- Closes the open front of a tape reel's housing on an indoor robot, and comes off when the tape is changed.
- Datum: reel axis, at the housing's front face.
- Housing: a 51 mm round opening in a flat face about 65 mm across.
- Arbor: 8 mm diameter, fixed, ends level with the front face; M3 thread on its axis.
- Reel: turns on the arbor. Its 49 mm flange lies 1.5 mm behind the front face and must not creep forward.
- Load: fingers only.
- Quantity: 30 a year.

The arbor already offers a thread on the axis, so one M3 screw through a 3.4 mm hole holds the lid, and the housing needs no bosses.

The lid is a 55 mm disc that laps the opening by 2 mm all round. A ring behind it, 50.6 mm outside and 2 mm thick, centres it in the 51 mm bore. That ring is 1.5 mm deep, so it just reaches the reel's flange and stops it creeping forward. With no gap there, its drag has to be checked on the first one and the ring eased if it rubs.

The rim is 3 mm thick. Inside it the front is dished by 1 mm, which lowers the screw's head.

It is printed in PA12 powder. A mould for so plain a lid would be cheap per part but not at 30 a year.

The model, in CadQuery:

```python
"""Reel cover."""

import cadquery as cq

M3_CLEAR = 3.4
CASE_ROOM_R = 25.5
COVER_D = 55
COVER_T = 3

r, spigot = COVER_D / 2, CASE_ROOM_R - 0.2

# The (radius, height) outline of a round piece about Z.
half_section = [
    (M3_CLEAR / 2, 0),
    (spigot - 2, 0),
    (spigot - 2, -1.5),
    (spigot - 0.4, -1.5),
    (spigot, -1.1),
    (spigot, 0),
    (r, 0),
    (r, COVER_T - 0.6),
    (r - 0.6, COVER_T),
    (r - 3, COVER_T),
    (r - 4, COVER_T - 1),
    (M3_CLEAR / 2, COVER_T - 1),
]

cover = cq.Workplane("XZ").polyline(half_section).close().revolve(360, (0, 0, 0), (0, 1, 0))

result = cover
```
